Inside each end of a conveyor's drive pulley, a wall must carry the tube on the shaft, which makes 600 a year. The shaft is 41.28 mm in diameter and the tube's bore 131.7 mm, and the wall's outer face lies 6 mm inside the tube's end. It passes 67 N m running and up to 168 N m in starting, and carries 1.14 kN of belt load that turns round it at 38 rpm; once joined, the hollow pulley goes through wet coating baths and an oven, and then works indoors and dry.

Torque and belt load both have to cross from shaft to tube, and a flat ring welded to each does that. It is laser cut from 6.35 mm S235.

The highest shear is at the bore. Even if one disc took the whole starting torque, it would be 168,000 / (2π × 20.8² × 6.35) = 10 MPa.

The ring is 131.3 mm outside and 41.7 mm inside. That is 0.4 mm of play on each diameter, so it slides into the tube and over the bar without machining. Set 6 mm inside the tube's end, its rim leaves a corner for the weld.

A half-round notch of 6 mm radius in the rim is left unwelded. It lets air out of the hollow pulley during welding and in the oven, and lets the coating baths drain. Without it they could leave only through the tube's 3.3 mm rivet holes.

The model, in CadQuery:

```python
"""Drive disc."""

import cadquery as cq

INCH = 25.4
THICK = 6.35
DRIVE_SHELL_D = 5.5 * INCH
DRIVE_SHELL_WALL = 4
DISC_PLAY = 0.4
DISC_VENT = 12
DRIVE_BAR_D = 1.625 * INCH
shell_bore = DRIVE_SHELL_D - 2 * DRIVE_SHELL_WALL
bar = DRIVE_BAR_D

disc = (
    cq.Workplane("XY")
    .circle((shell_bore - DISC_PLAY) / 2)
    .circle((bar + DISC_PLAY) / 2)
    .extrude(THICK)
)
vent = (
    cq.Workplane("XY")
    .center((shell_bore - DISC_PLAY) / 2, 0)
    .circle(DISC_VENT / 2)
    .extrude(THICK)
)
disc = disc.cut(vent)  # left unwelded: it vents the shell, and drains it of the coating baths

result = disc
```
